We need the ring that carries the twelve magnets of a small outrunner motor and closes their magnetic circuit.

It is pressed into an aluminium bell with a 17.1 mm bore. The bore runs 6.2 mm deep from its mouth to a ledge, on which the magnets stop too. The magnets are arcs 5 mm high and 0.6 thick, each spanning 24 degrees. They are spaced evenly, with alternating poles, and their inner faces must lie at radius 7.2. Expect about 1 T at those faces.

The ring passes 30 mN m to the bell and must still grip at 80 °C. Speed is up to 31,000 rpm, in dry room air. The magnets are glued by hand and pull at each other while the glue sets. The year's need is 12,000.

Half of each magnet's flux turns sideways through the wall behind it, and that sets the thickness. With beds at radius 7.82 and an outside of 17.16, the wall is 0.76. Over a height of 6 it carries 1.0 × 1.5 × 5 / (0.76 × 6) = 1.65 T, about what mild steel takes before it saturates. Being 1 mm higher than the magnets helps, and 0.2 of the bell's bore stays free.

The outside is 0.06 larger than the bore. Aluminium grows more than steel, but 60 degrees of warming takes only about 0.012 of that. A lead-in of 0.3 at the upper end starts the press.

Twelve beds, 0.25 deep and 24.6 degrees wide, hold the magnets apart while the glue sets. The ribs between them span 5.4 degrees.

Free-cutting steel suits the process: turned and bored from tube in one chucking, then broached for the beds. Nickel plating keeps off rust.

The model, in FreeCAD:

```python
"""Flux ring."""

import math

import FreeCAD as App
import Part
from FreeCAD import Vector

LEAD_IN, LEAD_STEP = 0.3, 0.17  # chamfers of 30 degrees: along the axis, and across it
SLIP = 0.02
STATOR_D = 14
AIR_GAP = 0.2
POLES = 12
MAGNET_T = 0.6
MAGNET_ARC = 24
MAGNET_R = STATOR_D / 2 + AIR_GAP
RING_D = 17.16
RING_H = 6
BED_R, BED_DEPTH, BED_ARC = MAGNET_R + MAGNET_T + SLIP, 0.25, MAGNET_ARC + 0.6  # each magnet has a bed in the ring; the ribs between keep them apart
RING_BORE = 2 * (BED_R - BED_DEPTH)


def polar(radius, angle):
    a = math.radians(angle)
    return Vector(radius * math.cos(a), radius * math.sin(a), 0)


def magnet_beds():
    pitch = 360 / POLES
    edges = []
    for i in range(POLES):
        middle = i * pitch
        start, end = middle - BED_ARC / 2, middle + BED_ARC / 2
        following = start + pitch
        edges += [
            Part.Arc(polar(BED_R, start), polar(BED_R, middle), polar(BED_R, end)).toShape(),
            Part.LineSegment(polar(BED_R, end), polar(bore, end)).toShape(),
            Part.Arc(polar(bore, end), polar(bore, middle + pitch / 2), polar(bore, following)).toShape(),
            Part.LineSegment(polar(bore, following), polar(BED_R, following)).toShape(),
        ]
    return Part.Face(Part.Wire(edges))


bore, outside = RING_BORE / 2, RING_D / 2
ring = Part.makeCylinder(outside, RING_H - LEAD_IN)
ring = ring.fuse(Part.makeCone(outside, outside - LEAD_STEP, LEAD_IN, Vector(0, 0, RING_H - LEAD_IN)))
ring = ring.cut(magnet_beds().extrude(Vector(0, 0, RING_H)))

result = ring.removeSplitter()
Part.show(result)
```
